In the ankle drive of a powered prosthetic leg, this part closes the lower end of the bearing housing, carries the cup of a parallel spring and stops the spring's sliding flange. The housing is 36 mm across, with four M3 threads on a 29 mm circle and a 22 mm bearing that stands 0.3 mm proud of its face. The cup has an internal M39×1 thread 7 mm long, then a 38 mm bore; the 37 mm sliding flange lands flat on the part's lower side, and a 12 mm ball screw passes through with a 19 mm nut that rises to 8.2 mm below the bearing's end at full travel and 1.5 mm further when the stop yields. The pull away from the housing reaches 2,215 N, of which the cup brings up to 1,100 N, and 5 are needed a year.

Three jobs meet on one axis, so I turn a single ring from 7075-T6, 8 mm thick.

Its upper face presses on the bearing's outer ring. The bore there is 18.5 mm, so it clears the inner ring. Because the bearing stands 0.3 mm proud, the four screws clamp it before the collar can touch the housing. They share 2,215 N, or 554 N each.

The rim carries the M39×1 thread for the cup, with a plain 37.6 mm lead at the lower end that guides the cup on.

The sliding flange needs a flat landing, so the M3 heads sink into counterbores 6 mm wide and 3.5 mm deep. From 4 mm down the bore opens to 20.5 mm. When the stop yields, the 19 mm nut can rise into this recess without touching.

CAD program (build123d, mm):

```python
"""Spring collar. Retains the ankle screw's bearings, carries the cup and stops the spring's sliding flange."""

import math
from collections import namedtuple
from build123d import *

Drilling = namedtuple("Drilling", "at along d depth kind blind head pitch", defaults=("plain", False, None, None))
COARSE = {2: 0.4, 2.5: 0.45, 3: 0.5, 4: 0.7, 5: 0.8, 6: 1}
UP = (0, 0, 1)


def swung(x, z, degrees):
    """A point of a flat view, turned anticlockwise about the origin. Here the view is from above, and z stands for y."""
    c, s = math.cos(math.radians(degrees)), math.sin(math.radians(degrees))
    return x * c - z * s, x * s + z * c


THROAT_D = 18.5
NUT_D = 19
RETAINER_SCREWS = [swung(14.5, 0, a) for a in (45, 135, 225, 315)]  # class 12.9, tightened to 1 Nm
COLLAR = 8
CUP_THREAD = 39
COLLAR_SINK = 3.5
COLLAR_HOLES = [Drilling((x, y, -COLLAR), UP, 3.4, COLLAR, head=(6, COLLAR_SINK)) for x, y in RETAINER_SCREWS]


def half_section(outside, inside=()):
    """The section of a turned piece from its (diameter, z) steps, both listed from the top down."""
    inside = inside or [(0, outside[0][1]), (0, outside[-1][1])]
    return Face(Wire.make_polygon([(d / 2, 0, z) for d, z in [*outside, *inside[::-1]]]))


def pitch_of(hole):
    return hole.pitch or COARSE[hole.d]


def run_out(hole):
    """How far the drill goes past the thread."""
    return pitch_of(hole) * {"flat": 1.5, True: 3, False: 3.6}[hole.blind]


def drill_point(d):
    return d / 2 / math.tan(math.radians(59))


def drill(holes):
    """Cuts holes in the piece being built. Threads are plain, at their major diameter."""
    cutters = []
    for hole in holes:
        steps = [(hole.d, 0), (hole.d, -hole.depth)]
        if hole.head:
            d, deep = hole.head
            steps[:1] = [(d, 0), (d, -deep), (hole.d, -deep)] if deep else [(d, 0), (hole.d, (hole.d - d) / 2)]
        axis = [(0, 0), (0, -hole.depth)]
        if hole.blind and hole.kind == "tap":
            core, floor = hole.d - pitch_of(hole), -hole.depth - run_out(hole)
            steps += [(core, -hole.depth), (core, floor)]
            axis[1] = (0, floor if hole.blind == "flat" else floor - drill_point(core))
        elif hole.blind and hole.kind == "plain":
            axis[1] = (0, -hole.depth - drill_point(hole.d))
        cutters.append(Plane(hole.at, z_dir=-Vector(hole.along)) * Solid.revolve(half_section(steps, axis), 360, Axis.Z))
    add(cutters, mode=Mode.SUBTRACT)


def turned(outside, inside=(), holes=()):
    with BuildPart() as piece:
        revolve(half_section(outside, inside), Axis.Z)
        if holes:
            drill(holes)
    return piece.part


COLLAR_PILOT, COLLAR_LIP = 2.5, 4
COLLAR_STEPS = ([(CUP_THREAD, 0), (CUP_THREAD, COLLAR_PILOT + 0.7 - COLLAR), (CUP_THREAD - 1.4, COLLAR_PILOT - COLLAR), (CUP_THREAD - 1.4, -COLLAR)],
                [(THROAT_D, 0), (THROAT_D, -COLLAR_LIP), (NUT_D + 1.5, -COLLAR_LIP), (NUT_D + 1.5, -COLLAR)])

result = turned(*COLLAR_STEPS, COLLAR_HOLES)
```
